- First gear of a small loader's wheel drive, on the gearmotor's shaft.
- Shaft: 5 mm, with a flat 2 mm from its axis.
- Mate: a phosphor-bronze idler with 18 teeth, module 1, 20°, at 18 mm centre distance. Its 5 mm face starts 5.5 mm above the floor of the gear room.
- The room is 11 mm deep and 27 mm across. On its floor stand the heads of the two M2.5 motor screws, 4.5 mm wide and 2.5 mm high, 10 mm either side of the shaft.
- A 4 mm key hole reaches the gear square to the shaft, centred 3 mm over the floor.
- Torque 0.8 N m, 1.7 N m at peak, both ways; 175 rpm; greased.
- 5 a year. The gear must come off for a motor change.

The centre distance and the idler fix 18 teeth. Steel C45 runs well against the bronze idler; the blank is turned and reamed, then hobbed and blackened.

At peak the tooth force is 1.7 N m / 9 mm = 189 N. On a 5 mm face that is about 120 MPa in bending, so the steel needs no hardening. The teeth are 0.1 mm thin at the pitch circle for backlash.

Below the teeth is a 13 mm hub. It gives an M3 set screw 4 mm of wall to thread into, and puts the screw in line with the key hole, on the shaft's flat. The gear then comes off without a puller. Overall length is 10.9 mm, which leaves 0.1 mm in the room.

The part in CadQuery (millimetres):

```python
"""Motor gear: z = 0 is its end toward the motor, 0.05 over the floor of the gear room; y points to the key hole."""

from math import acos, cos, degrees, pi, radians, sin, tan
import cadquery as cq

MODULE = 1
SMALL_TEETH = 18
GEAR_HUB = 5.5
GEAR_FACE = 5
GEAR_LENGTH = 10.9
GEAR_BORE = 5.02
BACKLASH = 0.1


def polar(radius, angle):
    return radius * cos(radians(angle)), radius * sin(radians(angle))


def spur_teeth(plane, teeth):
    """Involute teeth at 20 degrees, the first on +u."""
    pitch_r = MODULE * teeth / 2
    base_r, tip_r, root_r = pitch_r * cos(radians(20)), pitch_r + MODULE, pitch_r - 1.25 * MODULE
    involute = lambda r: tan(acos(base_r / r)) - acos(base_r / r)
    half = lambda r: degrees((pi * MODULE / 2 - BACKLASH) / (2 * pitch_r) + involute(pitch_r) - involute(max(r, base_r)))
    flank = [(r, half(r)) for r in (base_r, (base_r + pitch_r) / 2, pitch_r + 0.2 * MODULE, tip_r)]
    step = 360 / teeth
    profile = plane.moveTo(*polar(root_r, -half(0)))
    for k in range(teeth):
        rise, fall = ([polar(r, k * step + way * a) for r, a in flank] for way in (-1, 1))
        root = [polar(root_r, k * step + a) for a in (half(0), step / 2, step - half(0))]
        profile = (
            profile.lineTo(*rise[0])
            .spline(rise[1:], includeCurrent=True)
            .threePointArc(polar(tip_r, k * step), fall[-1])
            .spline(fall[-2::-1], includeCurrent=True)
            .lineTo(*root[0])
            .threePointArc(root[1], root[2])
        )
    return profile.close()


hub = cq.Workplane("XY").workplane(offset=0.4).circle(6.5).extrude(GEAR_HUB - 0.4)
gear = spur_teeth(cq.Workplane("XY").workplane(offset=GEAR_HUB), SMALL_TEETH).extrude(GEAR_FACE)
bore = cq.Workplane("XY").circle(GEAR_BORE / 2).extrude(GEAR_LENGTH)
set_screw = cq.Workplane("XZ", origin=(0, 0, 2.95)).circle(3 / 2).extrude(-7)

result = (
    cq.Workplane("XY")
    .circle(3.4)
    .extrude(GEAR_LENGTH)
    .union(hub)
    .union(gear)
    .cut(bore)
    .cut(set_screw)
)
```
